Behind each roller brush of a solar panel robot a wiper must draw dirty water off the glass. Two robots need four; 400 a year in all.

- It hangs from a slot in the underside of an aluminium beam, 62 mm above the glass. The slot's mouth is 6.2 mm wide with lips 1.8 mm thick; inside it is 11 mm wide down to a depth of 3.4 mm, then narrows to 5.6 mm at its floor, 6.3 mm deep in all.
- End plates close the slot at both ends, 1,137 mm apart.
- The edge should just meet the glass at the normal brush height. When the brush is set down for wear, the beam comes up to 11 mm lower, and the wiper must give way without lifting the robot.
- The robot drives both ways at 45 m/min.
- Sun, ozone, dust and water, up to 50 °C.
- The crew replaces it in its own workshop.

The section is the same from end to end, so it is extruded and cut to 1,136 mm. That leaves 0.5 mm at each end plate, and the plates keep it from creeping out. EPDM stands sun and ozone.

A T-shaped foot slides into the slot: a 5.8 mm neck between the lips, 10.2 mm wide above them, and a 10 mm flange below that steadies the blade. No screw or clamp strip is needed, and a worn wiper is pulled out lengthwise once an end plate is off.

The blade tapers from 6 mm at the root to 3 mm at the lip, so it bends mostly near the glass. Its lowest 26 mm curl sideways, and the edge meets the glass 12 mm off the slot's middle. When the beam comes down 11 mm the blade therefore folds the way it already leans; a straight one would first stand up as a strut.

That is sure only with the edge trailing. Both wipers of a robot curl toward the chassis, so whichever way it drives, one of them is pushed edge first. When the beam is set down at a standstill, the edge must slide toward the chassis, and friction holds it back in the same way. At the normal height the edge is 62 mm below the slot and 12 mm out, so friction above 12 / 62 = 0.19 bends the root back against the lean, and wet rubber on glass can pass that. The blade is 65 mm long when straight: if it stands up, it props the beam. This need is still open. Before the die is ordered, a short sample must be set down by 11 mm on wet glass at a standstill, and drawn both ways over it, at the normal height and 11 mm lower. If it stands up and lifts the beam, the blade must be made thinner; its push falls with the cube of the thickness.

The model, in OpenSCAD:

```openscad
// Squeegee.

$fn = 192;

BEAM_W = 20;  // 20-series profile with 6 mm slots
BEAM_H = 40;
SLOT_LIP = 1.8;
BONE_Z = 82;  // middle of the backbone
PLATE_Y = 568.5;  // inner face of an end plate
WIPER_TIP_X = -4;  // the blade meets the glass with the bristles
WIPER_ROOT = 6;
WIPER_LIP = 3;
WIPER_Y = PLATE_Y - 0.5;

function xy(p) = [p[0], p[1]];
function unit(v) = v / norm(v);

// The points of an arc of radius r that rounds corner b between a and c.
function fillet(a, b, c, r) =
    let (
        u = unit(a - b),
        v = unit(c - b),
        half = acos(u * v) / 2,
        centre = b + unit(u + v) * r / sin(half),
        start = b + u * r / tan(half) - centre,
        from = atan2(start[1], start[0]),
        turn = sign(cross(v, u)) * (180 - 2 * half),
        steps = ceil($fn * abs(turn) / 360)
    )
    [for (i = [0:steps]) centre + r * [cos(from + turn * i / steps), sin(from + turn * i / steps)]];

// A face through corners [x, y]; a third number rounds the corner.
module outline(corners) {
    n = len(corners);
    polygon([
        for (i = [0:n - 1])
            each len(corners[i]) > 2
                ? fillet(xy(corners[(i + n - 1) % n]), xy(corners[i]), xy(corners[(i + 1) % n]), corners[i][2])
                : [corners[i]]
    ]);
}

// A T foot for the backbone's lower slot and a tapered blade that curls toward the chassis; [0, 0] is the slot's mouth.
module squeegee_section() {
    x = WIPER_TIP_X - BEAM_W / 2;
    z = BEAM_H / 2 - BONE_Z;
    knee = (WIPER_ROOT + WIPER_LIP) / 4;
    lip = WIPER_LIP / sqrt(2);
    foot = [
        [WIPER_ROOT / 2, -2.2], [5, -2.2], [5, 0], [2.9, 0],
        [2.9, SLOT_LIP], [5.1, SLOT_LIP], [5.1, 3.3], [4.2, 4.2]
    ];
    outline(concat(
        foot,
        [for (i = [len(foot) - 1:-1:0]) [-foot[i][0], foot[i][1]]],
        [[-knee, z + 15, 28], [x, z + lip], [x + lip, z], [knee, z + 14, 32]]
    ));
}

rotate([90, 0, 0])
    linear_extrude(height = 2 * WIPER_Y, center = true)
        squeegee_section();
```
